This contact joins a fuse's spring cup to the pin of a mating solar connector, inside an insulating nose. All positions are from the face that carries the cup, plus towards the mate.

- Cup: 0.6 floor with a 3.6 hole, on the minus side, permanent. A stop for the fuse is needed at -1.5.
- Housing, entered from the minus side: 7.5 seat with a stop at +2.55; two catches closing to 4.6, holding faces at +4.55; bore 5.5, widening slightly, to an insulating guide at +31.35.
- Mating pin: 4.0 across, reaching back to +25.75.
- Spring band that grips the pin: 4.55 outside, 7.4 long, bearing on the wall round it at both ends. It goes in from the front and must never come out.
- Front end at +30.55. 30 A at most, 20 N axially.
- Must not corrode in damp air, inside or out; 200,000 a year.

The band needs a stiff wall round it, so the front is a closed tube, not slotted fingers. A 4.55 mm recess, 7.5 long, takes the band and leaves 0.42 mm of brass in the 5.4 mm stem. That ring of 6.6 mm² carries the current to the louvres.

The recess is bored open to the front. Once the band is in, the last 0.4 mm of rim is rolled inwards to 4.2 mm, which traps it and still clears the pin.

The blank is cold headed in brass from wire of the stem's size, which saves turning the 7.35 mm hub from bar. It is then faced, drilled and bored, and the neck between hub and stem, which heading can't form, is turned. Tin plating keeps it from corroding, and a 1 mm cross hole near the bottom of the 10 mm bore lets the baths through.

At the back, a 4.5 mm neck takes the catches with 0.2 mm of end play. A rivet tail holds the cup, and its 0.9 mm head is the fuse's stop.

CAD program (build123d, mm):

```python
"""Socket contact. The band slides into the open bore, and the rim is then rolled in over it."""

from build123d import *

fuse_l = 38
barrel_l = 40.1
seal_gap = 1.6
shoulder = barrel_l / 2 + seal_gap
seat_d, seat_to, stem_bore = 7.5, 2.2, 5.5  # take the contact's hub and stem
catch_at = 4.2
catch_bore = 4.6
plug_l, nose_l = 12.2, 22.5
cup_t = 0.6
rivet_d, head_d, head_h = 3.5, 5, 0.9
fuse_play = 1.6
cup_base = (fuse_l + fuse_play) / 2 + head_h + cup_t - shoulder
hub_d, hub_l = seat_d - 0.15, seat_to - cup_base
stem_d, stem_from, stem_neck_d = stem_bore - 0.1, catch_at - cup_base + 0.2, catch_bore - 0.1
socket_back = 4.5
socket_l = plug_l + nose_l - socket_back - cup_base
socket_bore, socket_depth, socket_chamfer = 4.2, 10, 0.15
recess_d, recess_l, rim_l = 4.55, 7.5, 0.4
drain_d, drain_at = 1, socket_l - socket_depth + 0.7  # lets the plating baths through


def turned(*points):
    """A body of revolution about z, from (diameter, z) along its outline."""
    with BuildPart() as body:
        with BuildSketch(Plane.XZ):
            Polygon((0, points[0][1]), *[(d / 2, z) for d, z in points], (0, points[-1][1]), align=None)
        revolve()
    return body.part


hub = [(rivet_d, 0), (hub_d - 0.4, 0), (hub_d, 0.2), (hub_d, hub_l - 0.2), (hub_d - 0.4, hub_l)]
stem_neck = [(stem_neck_d, hub_l), (stem_neck_d, stem_from), (stem_d, stem_from)]
rivet_head = [(head_d - 0.8, -cup_t - head_h), (head_d, 0.4 - cup_t - head_h), (head_d, -cup_t), (rivet_d, -cup_t)]
tail = rivet_head
rolled = True

rim = socket_l - rim_l
outside, mouth = [(stem_d, socket_l)], [(recess_d, socket_l)]
if rolled:
    outside = [(stem_d, rim), (stem_d - rim_l, socket_l)]
    mouth = [(recess_d, rim), (socket_bore, rim), (socket_bore, socket_l - socket_chamfer), (socket_bore + 2 * socket_chamfer, socket_l)]
with BuildPart() as socket:
    add(turned(*tail, *hub, *stem_neck, *outside))
    add(turned((socket_bore, socket_l - socket_depth), (socket_bore, rim - recess_l), (recess_d, rim - recess_l), *mouth), mode=Mode.SUBTRACT)
    with BuildSketch(Plane.YZ), Locations((0, drain_at)):
        Circle(drain_d / 2)
    extrude(amount=stem_d, mode=Mode.SUBTRACT)

result = socket.part
```
